On the undriven side of a servo, a robot link is screwed to a disc that turns freely. Design that disc. Heights are from the servo's cover.
- Link: seats at 4.0 mm; four M3 screws on a 14 mm circle.
- Bearing bush: pressed in from the cover's side, 9.62 mm across and 2.3 mm long, with a 10.4 mm flange that bears on the disc at 1.0 mm. The bush's end, not the disc, must meet the retainer.
- Retainer: a fixed steel flange, 10 mm across, from 3.4 to 4.0 mm, which must not stand in the link's way. Nor must the head of its screw, 5 mm across, which reaches 4.1 mm.
- End float: disc and bush can move 0.1 mm toward the cover and 0.1 mm away from it.
- Cover screws: their counterbores begin 11.3 mm from the axis and stay reachable.
- Load: 40 N sideways from the link; 70 rpm.
- Indoors; 1,500 a year.

The bush's flange at 1.0 mm and the link at 4.0 mm fix the thickness at 3 mm. That is also all the thread the M3 screws get, so I use 7075-T6, whose threads hold better than those of softer alloys.

The bush sits in a 9.6 mm bore, a 0.02 mm press, with a lead-in at the back. The bore ends after 2.2 mm, so the 2.3 mm bush stands 0.1 mm proud and takes the rubbing. Beyond it a recess 10.3 mm across lets the retainer lie flush, with 0.15 mm all round. Only 0.35 mm is left between this recess and the M3 holes, and 0.15 mm at their countersinks, a thin spot that the screw circle forces.

Flush is not yet clear of the link. Even in the middle of the disc's float the screw's head stands 0.1 mm proud of its face. A flat link therefore rubs on the head and holds the disc out against the retainer, with no float left. For the disc to float 0.1 mm toward the cover, the link must make room for 0.2 mm of the head and 0.1 mm of the retainer. With the link's seat fixed at 4.0 mm the disc can't cure this, so I ask the link's designer for a relief in the middle of its seating face, 10.5 mm across and 0.3 mm deep. With the disc nearest the cover, that leaves 0.1 mm over the head and 0.2 mm over the retainer, with 0.25 mm all round.

The outside is 18.8 mm. It leaves 0.9 mm beyond the holes and keeps the cover screws free.

Face, recess and bore are turned in one holding so that the link runs true; the holes are drilled and tapped in a jig.

The model, in OpenSCAD, shows only the disc; the relief belongs to the link:

```openscad
// Idler horn, the disc that carries the link. Z = 0 is its back, 1.0 mm from the servo's cover; Z points away from the cover, to the link.

$fn = 96;

eps = 0.01;

LEAD = 0.3;

HORN_D = 18.8;
HORN_PCD = 14;
HORN_HOLE_D = 3;
HORN_CSK = 3.4;
HORN_EDGE = 0.2;
IDLER_T = 3;
IDLER_BORE = 8;
IDLER_SEAT_D = 9.6;
IDLER_RECESS_D = 10.3;  // the link's face needs a relief over it, 10.5 across and 0.3 deep
IDLER_FLOAT = 0.1;
RING_FLANGE = 0.6;
IDLER_BUSH = [IDLER_BORE, IDLER_SEAT_D, 10.4, IDLER_T - RING_FLANGE - IDLER_FLOAT];
IDLER_STEP = IDLER_BUSH[3] - 0.1;

rim = HORN_D / 2;
bore = IDLER_SEAT_D / 2;
e = HORN_EDGE;

module horn_holes() {
    for (k = [0:3])
        rotate([0, 0, 90 * k])
            translate([HORN_PCD / 2, 0, 0])
                children();
}

// Through hole with a 90 degree countersink in the top face.
module countersunk_hole() {
    depth = (HORN_CSK - HORN_HOLE_D) / 2;
    translate([0, 0, -eps])
        cylinder(h = IDLER_T + 2 * eps, d = HORN_HOLE_D);
    translate([0, 0, IDLER_T - depth])
        cylinder(h = depth + eps, r1 = HORN_HOLE_D / 2, r2 = HORN_CSK / 2 + eps);
}

module horn() {
    difference() {
        rotate_extrude()
            polygon([
                [bore, LEAD], [bore + LEAD, 0], [rim - e, 0], [rim, e],
                [rim, IDLER_T - e], [rim - e, IDLER_T],
                [IDLER_RECESS_D / 2, IDLER_T], [IDLER_RECESS_D / 2, IDLER_STEP],
                [bore, IDLER_STEP]
            ]);
        horn_holes() countersunk_hole();
    }
}

horn();
```
